A field robot carries its battery box across a beam 200 mm wide and 60 mm high. Four brackets reach out from the beam's sides and hold the box down. Design the bracket.

1. Datum: the beam's side face, at its top edge. The box floor lies level with the beam's top and must rest on the bracket.
2. One M10 × 16 cap screw, head 16 mm across, enters from below, 100 mm from the datum. It passes the 2 mm box floor into a thread 14 mm deep.
3. At the shorter end the box floor stops 154 mm from the datum; stay under it.
4. Load: 1,700 N down at the screw, with shock.
5. Outdoors, in mud and rain. The beam is weldable steel tube with a 4 mm wall, its corners rounded to 8 mm outside.
6. 160 a year.

The bracket is a short cantilever that must also let a short screw clamp the box. I saw it from 40 × 40 × 3 mm S235 tube, 135 mm long, and weld one end to the beam.

The load gives 1,700 N × 0.1 m = 170 N m at the weld. With a section modulus near 4,700 mm³ that is 36 MPa, so mild steel is ample.

That sum needs all four walls welded, and the upper one, which takes the pull, doesn't touch the beam. The beam's rounded corner leaves a gap of 8 mm at the top and 8 − √(8² − 5²) = 1.8 mm at the wall's underside. I still saw the end square, because 1.8 mm lets the weld reach the root of a 3 mm wall and the gap widens upward, toward the torch. The upper seam is a butt weld that fills this gap to the wall's full 3 mm, ground flush so that the box floor lies flat.

The upper wall has an 11 mm hole for the screw. The lower wall has an 18 mm hole that passes the 16 mm head, so the screw clamps the 3 mm upper wall alone and can't crush the tube. After wall and floor, 16 − 3 − 2 = 11 mm of thread is left in the box. The outer end stays open and lets water out. Against rust the bracket is painted after welding. At the shorter end it stops 19 mm short of the floor's edge.

The model, in CadQuery:

```python
"""Cradle tube. z runs outward from the beam's side face and y is up; the origin is in the middle of the section, 20 below the beam's top."""

import cadquery as cq

CLEAR = {3: 3.4, 4: 4.5, 5: 5.5, 6: 6.6, 8: 9, 10: 11, 12: 13.5}  # clearance holes
ACCESS = {8: 15, 10: 18, 12: 20}  # holes that pass a cap screw's head, so that it clamps one wall of a tube only
CRADLE = (40, 40, 3)
CRADLE_L = 135
CRADLE_BOLT = 100


def box_section(w, h, wall, length):
    outer = cq.Workplane("XY").rect(w, h).extrude(length).edges("|Z").fillet(2 * wall)
    inner = cq.Workplane("XY").rect(w - 2 * wall, h - 2 * wall).extrude(length).edges("|Z").fillet(wall)
    return outer.cut(inner)


ACROSS = cq.Plane(origin=(0, 0, 0), xDir=(0, 0, 1), normal=(0, 1, 0))  # points are z, x; heights are y


def through_wall(points, d, wall):
    """Screw holes in a tube's upper (1) or lower (-1) wall, and access to them through the other."""
    screws = cq.Workplane(ACROSS).pushPoints(points).circle(CLEAR[d] / 2).extrude(200 * wall)
    access = cq.Workplane(ACROSS).pushPoints(points).circle(ACCESS[d] / 2).extrude(-200 * wall)
    return screws.union(access)


# sawn square; weld fills the gap between the upper wall and the beam's rounded corner, and is ground flush
result = box_section(*CRADLE, CRADLE_L).cut(through_wall([(CRADLE_BOLT, 0)], 10, 1))
```
